To free a sweeper's filter of dust, the user waggles a lever from outside. It turns ±12° on an upright 8 mm shank, 5 mm long. Measured from that pivot, it passes a slot 30 mm wide and 6 mm high from 21 to 25 mm ahead, and strikes two ribs on the filter, 28 mm apart, which lie 39 to 46 mm ahead. Behind the pivot it leaves the machine through a slot 76 × 13 mm at 114 to 117 mm. The hand pushes with about 50 N. 1,500 a year.

The lever should multiply the hand's push and still slip through two low slots, so it is a flat strip of 4 mm S235, cut by laser. Its short end reaches 44 mm ahead of the pivot and its long end 134 mm behind. That turns 50 N into about 50 × 132 / 42 = 157 N at the ribs.

The long arm is 20 mm wide. Ahead of the pivot it narrows to a 10 mm finger, which has room to swing 12° each way before it meets a rib. At the finger's root the blow gives about 47 MPa.

Outside, the end is bent down by 34 mm as a tab for the fingers. It is the only bend, and lies beyond the outer slot, so the lever is pushed in finger first. An 8.2 mm hole turns on the shank. Powder coating protects it, but the hole is plugged meanwhile: 0.06 to 0.1 mm of powder on its wall would take 0.12 to 0.2 mm of its 0.2 mm of play, and the lever could bind.

The model, in build123d:

```python
"""Knocker."""

import math
from build123d import *

Z = Vector(0, 0, 1)
SIDE_VIEW = Plane.YZ  # u = y, v = z, depth = x


def mirrored(half):
    """A whole outline from its half at +x, listed from front to rear or from bottom to top."""
    return [*half, *[(-p[0], *p[1:]) for p in reversed(half) if p[0]]]


def outline(points, inset=0):
    """A face from corners (u, v) or (u, v, radius), moved inward by inset."""
    corners = [(Vector(p[0], p[1]), p[2] if len(p) > 2 else 0) for p in points]
    turn = math.copysign(1, sum(a.cross(b).Z for (a, _), (b, _) in zip(corners, corners[1:] + corners[:1])))
    runs = []
    for (before, _), (here, radius), (after, _) in zip(corners[-1:] + corners, corners, corners[1:] + corners[:1]):
        into, away = (here - before).normalized(), (after - here).normalized()
        here = here + Z.cross(into + away) * (turn * inset / (1 + into.dot(away)))
        bend = math.atan2(into.cross(away).Z, into.dot(away))
        radius = max(radius - inset * turn * math.copysign(1, bend), 0.3) if radius else 0
        leg = radius * math.tan(abs(bend) / 2)
        runs.append((here - into * leg, here + (away - into).normalized() * (radius / math.cos(bend / 2) - radius), here + away * leg))
    edges = []
    for (start, middle, end), (following, _, _) in zip(runs, runs[1:] + runs[:1]):
        edges += [Edge.make_three_point_arc(start, middle, end)] if (end - start).length > 1e-6 else []
        edges += [Edge.make_line(end, following)] if (following - end).length > 1e-6 else []
    face = Face(Wire(edges))
    return face if face.normal_at().Z > 0 else -face


def prism(plane, points, start, end, inset=0):
    return Solid.extrude(plane.offset(start) * outline(points, inset), plane.z_dir * (end - start))


PLATE_T = 4
KNOCKER_FINGER = (10, 44)


def strip(points, thickness, radius=None):
    """The section of bent sheet whose one face runs through the points; the metal lies to the left."""
    radius, run = radius or thickness, [Vector(p) for p in points]
    ways = [(b - a).normalized() for a, b in zip(run, run[1:])]
    near, far = [], []
    for point, into, away in zip(run, ways[:1] + ways, ways + ways[-1:]):
        left, other = into.cross(away).Z, point + Z.cross(into + away) * (thickness / (1 + into.dot(away)))
        radii = (0, 0) if abs(left) < 1e-6 else (radius + thickness, radius) if left > 0 else (radius, radius + thickness)
        near.append((point.X, point.Y, radii[0]))
        far.append((other.X, other.Y, radii[1]))
    return outline(near + far[::-1])


reach, (finger_w, finger_l) = 134, KNOCKER_FINGER
with BuildPart() as lever:
    with BuildSketch(SIDE_VIEW):
        add(strip([(-finger_l, 0), (reach - PLATE_T, 0), (reach - PLATE_T, -34)], PLATE_T))
    extrude(amount=10, both=True)
    add(prism(Plane.XY, mirrored([(finger_w / 2, -finger_l - 1), (finger_w / 2, -22), (10, -10), (10, reach + 1)]), -40, 10), mode=Mode.INTERSECT)
    Hole(8.2 / 2)

result = lever.part
```
